- Output of a helicopter servo: last wheel, shaft and arm seat; 10,000 a year.
- Datum: underside of the lower bearing, z = 0, on the axis.
- Bearings 6 x 10 x 3 at z 0 and z 8.2. The lower one's bore sits on a fixed post. An O-ring 6 x 1 rubs at about z 12.
- Pinion: 14 teeth, module 0.4, 20 degrees, shift +0.4, z 1.8 to 5.7, 11 mm away; backlash 0.03 mm. Above it, on the same axis, turns a 13.7 mm wheel, z 5.7 to 7.7.
- Arm: 23-tooth spline, 5.9 mm, z 13.8 to 17.1; M3 screw, 5 mm deep.
- Potentiometer: 3 mm shaft from below, flattened to a sprung blade with tips 2.1 mm thick, ending at z 6.8. It must follow without play.
- Fixed stops at z 5.8 and above, 5.1 mm or more off the axis, with their faces 1 mm past it toward the pinion, must catch it at 90 degrees either way.
- 0.93 N m, with 47 N sideways on the arm; damp air.

Spline, wheel, stop lug and a blind flat socket in one piece would take several machining set-ups. At 10,000 a year I mould it in metal, in stainless 420 hardened to 35 HRC. Only what moulding can't hold is cut: thread, teeth and the two ground bearing seats.

The lower bearing is pressed by its outer ring into a 12.6 mm hub that reaches up into the wheel, close under the mesh force. The upper one slides onto a 5.99 mm journal.

The wheel has 41 teeth, 4 mm wide. A 2 mm lug at radius 5.7 stands on it to meet the stops.

The socket is 2.0 mm wide, so the 2.1 mm tips spring against it and take out the play. It ends 2.5 mm below the tip of the screw's drilled hole, which keeps the shaft solid between them. At the spline's root, round the M3 thread, torsion is 930 / 24.5 = 38 MPa.

The model, in build123d:

```python
"""Output gear. Wheel, journal and spline in one; z = 0 is the hub's underside."""

import math
from build123d import *

DRAFT = 0.6
LEAD_IN = 0.3
MESH_4 = (0.4, 14, 41, 0.4, 0.03)
PRESSURE_ANGLE, EDGE = 20, 0.1
OUTPUT_Z, WHEEL_Z, OUTPUT_FACE, HUB_D = 25.2, 26.6, 4, 12.6  # the hub holds the lower bearing below the mesh
OUTPUT_COLLAR_D = 7
SPLINE_D, SPLINE_ROOT_D, SPLINE_TEETH, SPLINE_LAND = 5.9, 5.2, 23, 0.15  # 23-tooth standard servo spline
SPLINE_Z, SPLINE_TOP, SPLINE_CHAMFER = 39, 42.3, 0.35
ARM_SCREW_D, ARM_SCREW_DEPTH, ARM_DRILL_D, ARM_DRILL_DEPTH = 3, 5, 2.5, 6.5  # M3 arm screw
RELIEF_D, RELIEF_DEPTH = 8, 0.3  # clears the lower bearing's inner ring
SOCKET_W, SOCKET_T, SOCKET_TOP = 3.1, 2, 32.5
STOP_R, STOP_D, STOP_TOP = 5.7, 2, 33  # the stop lug
BEARING, UPPER_Z = (6, 10, 3), 33.4  # bore, outside, width
RING_PRESS, RING_SLIP = 0.005, 0.01  # the lower one is pressed into the loose gear by its outer ring (N7); the upper one slides onto the journal (g5)
UP = (Align.CENTER, Align.CENTER, Align.MIN)


def tan(degrees):
    return math.tan(math.radians(degrees))


def polar(radius, degrees):
    return radius * math.cos(math.radians(degrees)), radius * math.sin(math.radians(degrees))


def wheel(mesh):
    return mesh[0], mesh[2], -mesh[3], mesh[4] / 2


def tip_d(module, teeth, shift, thinning=0.0):
    return module * (teeth + 2 + 2 * shift)


def toothed(module, teeth, shift, thinning):
    """Involute spur outline with a tooth on +x."""
    alpha = math.radians(PRESSURE_ANGLE)
    base, root = module * teeth / 2 * math.cos(alpha), module * (teeth / 2 - 1.25 + shift)
    tip, foot = tip_d(module, teeth, shift) / 2, max(base, root)

    def half(radius):
        roll = math.acos(min(base / radius, 1))
        at_pitch = (math.pi / 2 + 2 * shift * math.tan(alpha) - thinning / module) / teeth
        return math.degrees(at_pitch + math.tan(alpha) - alpha - math.tan(roll) + roll)

    flank = [foot + (tip - foot) * (k / 4) ** 1.5 for k in range(5)]
    if foot - root < 0.02:
        flank[0] = root
    with BuildLine() as tooth:
        for side in (-1, 1):
            Spline([polar(r, side * half(r)) for r in flank])
            if flank[0] > root:
                Line(polar(root, side * half(root)), polar(foot, side * half(foot)))
        ThreePointArc(polar(tip, -half(tip)), (tip, 0), polar(tip, half(tip)))
        ThreePointArc(polar(root, half(root)), polar(root, 180 / teeth), polar(root, 360 / teeth - half(root)))
    with BuildSketch() as outline:
        make_face([edge.rotate(Axis.Z, 360 * k / teeth) for k in range(teeth) for edge in tooth.edges()])
    return outline.sketch


def turned(points):
    """Half section (radius, z) of a round piece, to be revolved about z."""
    with BuildSketch(Plane.XZ) as section:
        Polygon(*points, align=None)
    return section.sketch


def spline_head():
    """The serrated end of the output shaft, with its lead-in."""
    foot, top, tip = SPLINE_Z - OUTPUT_Z, SPLINE_TOP - OUTPUT_Z, SPLINE_D / 2
    pitch, land = 360 / SPLINE_TEETH, math.degrees(SPLINE_LAND / SPLINE_D)
    tooth = [(SPLINE_ROOT_D / 2, land - pitch / 2), (tip, -land), (tip, land), (SPLINE_ROOT_D / 2, pitch / 2 - land)]
    with BuildPart() as head:
        with BuildSketch(Plane.XY.offset(foot)):
            Polygon(*[polar(r, k * pitch + angle) for k in range(SPLINE_TEETH) for r, angle in tooth], align=None)
        extrude(amount=top - foot, taper=DRAFT / 2)
        inner = tip - SPLINE_CHAMFER - EDGE
        revolve(turned([(inner, top), (tip + EDGE, top - SPLINE_CHAMFER - 2 * EDGE), (tip + EDGE, top)]), Axis.Z, mode=Mode.SUBTRACT)
    return head.part


def output_body(stock=0.0):
    """Hub, web, collar, stop lug, journal and spline, with the lower bearing's recess and the potentiometer's socket; stock stands on both bearing seats."""
    under, over, collar, spline = (z - OUTPUT_Z for z in (WHEEL_Z, WHEEL_Z + OUTPUT_FACE, UPPER_Z, SPLINE_Z))
    journal, recess, depth = (BEARING[0] - RING_SLIP) / 2 + stock, (BEARING[1] - RING_PRESS) / 2 - stock, BEARING[2]
    web, lean = STOP_R + STOP_D / 2 + LEAD_IN, tan(DRAFT) if stock else 0
    with BuildPart() as body:
        revolve(turned([(0, 0), (HUB_D / 2 - EDGE / 2, 0), (HUB_D / 2, under), (web, under), (web, over), (OUTPUT_COLLAR_D / 2 + EDGE / 2, over),
                        (OUTPUT_COLLAR_D / 2, collar), (journal + lean * (spline - collar), collar), (journal, spline - 2 * EDGE), (SPLINE_D / 2, spline), (0, spline)]), Axis.Z)
        add(spline_head())
        with Locations((STOP_R, 0, over)):
            Cone(STOP_D / 2, STOP_D / 2 - EDGE / 4, STOP_TOP - OUTPUT_Z - over, align=UP)
        revolve(turned([(0, 0), (recess + stock + LEAD_IN, 0), (recess, stock + LEAD_IN), (recess - lean * depth, depth), (RELIEF_D / 2, depth),
                        (RELIEF_D / 2, depth + RELIEF_DEPTH), (0, depth + RELIEF_DEPTH)]), Axis.Z, mode=Mode.SUBTRACT)
        with BuildSketch(Plane.XY.offset(depth + RELIEF_DEPTH)):  # the socket's lead-in
            Rectangle(SOCKET_W + 2 * LEAD_IN, SOCKET_T + 2 * LEAD_IN)
        extrude(amount=2 * LEAD_IN, taper=30, mode=Mode.SUBTRACT)
        Box(SOCKET_W, SOCKET_T, SOCKET_TOP - OUTPUT_Z, align=UP, mode=Mode.SUBTRACT)
    return body.part


top, drill, thread = SPLINE_TOP - OUTPUT_Z, ARM_DRILL_D / 2, ARM_SCREW_D / 2
with BuildPart() as gear:
    add(output_body())
    with BuildSketch(Plane.XY.offset(WHEEL_Z - OUTPUT_Z)):
        add(toothed(*wheel(MESH_4)))
        Circle(HUB_D / 2 + LEAD_IN, mode=Mode.SUBTRACT)
    extrude(amount=OUTPUT_FACE)
    # M3 for the arm screw
    revolve(turned([(0, top), (thread + 2 * EDGE, top), (thread, top - 2 * EDGE), (thread, top - ARM_SCREW_DEPTH), (drill, top - ARM_SCREW_DEPTH),
                    (drill, top - ARM_DRILL_DEPTH), (0, top - ARM_DRILL_DEPTH - drill / tan(59))]), Axis.Z, mode=Mode.SUBTRACT)

result = gear.part
```
